Six powder cartridges sit in each seasoning head, and each has a feed screw that staff pull out for washing and push back without seeing the coupling; this part joins that screw to its motor. Taking the motor's face as zero, a pointed hexagon shaft, 6 across flats, reaches to 12. While the head's window is open the motors rock 30 degrees each way, so that the hexagon drops into its socket. The cartridge's wall lies at about 11.3 to 13.3 with a 16 hole, and a 13 x 2 O-ring just inside it has to keep the screw from falling out. The screw is a coil of 2 mm wire, 11 inside, that begins at 20, and an 11 mm core fills it from 33 on. Torque is 0.6 N m, 1.5 at peak, in contact with salt and spices. That makes 1,800 a year.

Salt and daily washing call for 304, and the shape is all diameters, so it comes off a bar lathe in one go, 30 long.

The rear end is a 20 mm head. It is wider than the wall's hole, so the screw can't be pushed too far in, and it gives the fingers something to pull. A 15.6 land runs in the 16 hole. Just inside the wall a groove, 13 across and 2.3 wide, holds the O-ring. The ring stands at 17, so a firm pull brings it through the hole and nothing less does.

The socket is a hexagon of 6.3, 9 deep, with 0.15 of play a side. A 10 mm funnel at its mouth catches the shaft's point. The pilot hole runs 3 deeper, to take the broach's chips. It is 6.4 across, 0.1 more than the hexagon's flats, so the broach cuts only the corners. A pilot of 6, like the shaft, would be 0.3 less than the flats, and the broach would have to cut all the way round in tough 304. The shaft's corners, 6.9 across, still drive. In front, the hub drops to 11, so the coil slips over it and can be welded there, and the core butts against its end.

CAD program (OpenSCAD, mm):

```openscad
// Auger hub.

$fn = 96;

lead_in = 0.5;
eps = 1;  // how far the cutters reach out of the face they open

auger_hub = [3, [20, 10.3], [15.6, 14.2], [13, 16.5], [15.6, 18.5], [11, 33]];
auger_socket = [6, 9];
auger_hex = 6.3;
auger_funnel = [10, 1];
auger_pilot = 6.4;  // just over the socket's flats, so that the broach cuts only the corners

// Blind holes that end in the drill's point.
module drilled(d, depth) {
    rotate_extrude()
        polygon([[0, eps], [d / 2, eps], [d / 2, -depth], [0, -depth - 0.3 * d]]);
}

module hexagon(flats, z0, z1) {
    translate([0, 0, z0])
        cylinder(r = flats / 2 / cos(30), h = z1 - z0, $fn = 6);
}

// Whether step k stands out from its neighbour j, or ends the shaft there.
function proud(steps, k, j) =
    j < 1 || j == len(steps) || steps[k][0] - steps[j][0] >= 2 * lead_in;

// Radius and z along a stepped shaft [z, [d, z], [d, z], ...], with a lead-in on each outer corner.
function contour(steps) = [
    for (k = [1 : len(steps) - 1])
        let (
            r = steps[k][0] / 2,
            eased = r - lead_in,
            start = k == 1 ? steps[0] : steps[k - 1][1],
            end = steps[k][1]
        )
        each concat(
            proud(steps, k, k - 1) ? [[eased, start], [r, start + lead_in]] : [[r, start]],
            proud(steps, k, k + 1) ? [[r, end - lead_in], [eased, end]] : [[r, end]]
        )
];

module turned(outside) {
    rotate_extrude()
        polygon(concat(
            contour(outside),
            [[0, outside[len(outside) - 1][1]], [0, outside[0]]]
        ));
}

difference() {
    turned(auger_hub);
    translate([0, 0, auger_hub[0]]) rotate([180, 0, 0]) {
        drilled(auger_pilot, auger_socket[1] + 3);
        drilled(auger_funnel[0], auger_funnel[1]);
    }
    hexagon(auger_hex, auger_hub[0] - eps, auger_hub[0] + auger_socket[1]);
}
```
